A sleeve for the lower thumb of a therapy glove, between wrist wrap and fingertip pocket. An air actuator rides on its back.

- Datum: the centre of the arch along which the thumb is bent; angles rise toward the tip from the line square to the forearm.
- Thumb section at each angle, as inner radius / outer radius / half width in mm: −26° 25/47.5/12; −8° 22/47.5/12.5; 10° 21/47.5/13.5; 27° 22/47.5/13; 44° 24/47.5/11.5; 60° 26/47.5/11.
- The wrap's straight edge lies 7 mm on the wrist side of the centre.
- The tip pocket begins at 54.25°.
- Clips are sewn on the back at 0.5°, 22° and 43.5°, with stitches 1.5 mm before and behind each.
- The actuator's axis is at radius 60.5 mm and needs 11 mm to the cloth.
- The thumb's knuckle, at 22°, moves from this pose 35° toward straight and 15° further into the bend.
- Up to 14.6 N along the back; skin contact.
- Yearly need: 20,000.

The actuator's height sets the cloth: 60.5 − 11 − 47.5 leaves exactly 2 mm. I use nylon-faced neoprene of that thickness, which is soft on skin and stretches over the knuckle.

A flat blank would pucker on the inside of the arch, where the radius is 21 mm against 47.5 mm on the back. The cloth is therefore warmed, stretched round a last of the bent thumb and trimmed. Once the clips are sewn on, its long edges are joined by a flat seam along the thumb, 140° round from the middle of the back, on the side away from the palm; the program draws the tube without it. It then sits without folds in the bent pose and has to stretch on the inside when the thumb straightens.

Both ends are plane cuts. The tip end meets the pocket edge to edge all round, the wrist end meets the wrap only on the sides away from the hand. The wrist end follows the wrap's edge 7 mm below the centre, about 6 mm from the first clip's stitches. The tip end is cut at 54.25°, where the pocket begins. At the cloth's outer radius of 49.5 mm this leaves 9.3 mm to the last clip's centre and nearly 8 mm to its stitches, enough for a flat seam.

A tube that is closed down to the wrist end does not go onto a hand. On the side toward the palm it runs about 20 mm past the knuckle toward the wrist, where flesh joins the thumb to the hand. That side is therefore cut away from the wrist end up to the knuckle, at 22°. At the wrist end the free edge lies about 10 mm from the middle of the back, and further off toward the knuckle, so it clears the clips, which reach 8 mm to either side. On the inside of the arch it leaves about 7 mm of cloth beside the long seam. The cut is rounded where it turns at the knuckle, because a square corner would tear and is hard to overlock. The free edge is overlocked before the clips are sewn on.

CAD program (CadQuery, mm):

```python
"""Thumb root."""

import math
import cadquery as cq

ARCH_Z = 132
ARCH_START, ARCH_STEP = -21, 21.5
CLIPS = 5  # along the whole thumb; the second, third and fourth are sewn to this sleeve
THUMB_ROWS = {-26: (25, 47.5, 12), -8: (22, 47.5, 12.5), 10: (21, 47.5, 13.5), 27: (22, 47.5, 13), 44: (24, 47.5, 11.5), 60: (26, 47.5, 11),
              74: (28.5, 47.5, 10.5), 85: (33, 47.5, 9.5), 93: (39, 47.5, 7), 97: (44, 47.5, 3)}
CLOTH = 2
WRAP_TOP = 125
FAR = 120  # reaches through any piece
ARCH_ANGLES = [ARCH_START + k * ARCH_STEP for k in range(CLIPS + 1)]
THUMB_SEAM = ARCH_ANGLES[3] + ARCH_STEP / 2  # clear of the clips' stitches
THUMB_KNUCKLE = ARCH_ANGLES[2]
# The opening toward the palm: where its slanting side starts from the arch's middle plane, its slant, and its corner's radius
OPENING_X, OPENING_SLANT, OPENING_R = 20, 31, 6


def through(rings):
    """A smooth solid through closed rings of points."""
    loops = [
        cq.Edge.makeSpline(
            ring,
            tangents=[(ring[1] - ring[-1]) * 0.53] * 2,
            periodic=True,
            parameters=list(range(len(ring) + 1)),
            scale=False,
        )
        for ring in rings
    ]
    return cq.Solid.makeLoft([cq.Wire.assembleEdges([loop]) for loop in loops])


def thumb_last():
    """The bent thumb about the arch's centre."""
    rings = []
    for angle, (inner, outer, half) in THUMB_ROWS.items():
        a = math.radians(angle)
        ring = []
        for k in range(8):
            t = k * math.pi / 4
            r = (inner + outer) / 2 + (outer - inner) / 2 * math.cos(t)
            ring.append(cq.Vector(r * math.cos(a), half * math.sin(t), r * math.sin(a)))
        rings.append(ring)
    return cq.Workplane(obj=through(rings))


def thumb_root_pattern():
    low = WRAP_TOP - ARCH_Z
    seam = math.radians(THUMB_SEAM)
    return [
        (0, 0),
        (low / math.tan(math.radians(-40)), low),
        (FAR, low),
        (FAR * math.cos(seam), FAR * math.sin(seam)),
    ]


def palm_opening():
    """From the wrist end up to the knuckle, where flesh joins the thumb to the hand; the back stays whole under the clips."""
    return (
        cq.Workplane("XY", origin=(0, 0, -FAR))
        .box(2 * FAR, FAR, FAR, centered=(True, False, False))
        .edges("|X and >Z and <Y")
        .fillet(OPENING_R)
        .rotate((0, 0, 0), (0, 0, 1), OPENING_SLANT)
        .translate((OPENING_X, 0, 0))
        .rotate((0, 0, 0), (0, 1, 0), -THUMB_KNUCKLE)
    )


cut = cq.Workplane("XZ").polyline(thumb_root_pattern()).close().extrude(FAR, both=True)

result = (
    thumb_last()
    .shell(CLOTH)
    .intersect(cut)
    .cut(palm_opening())  # its free edge is overlocked
)
```
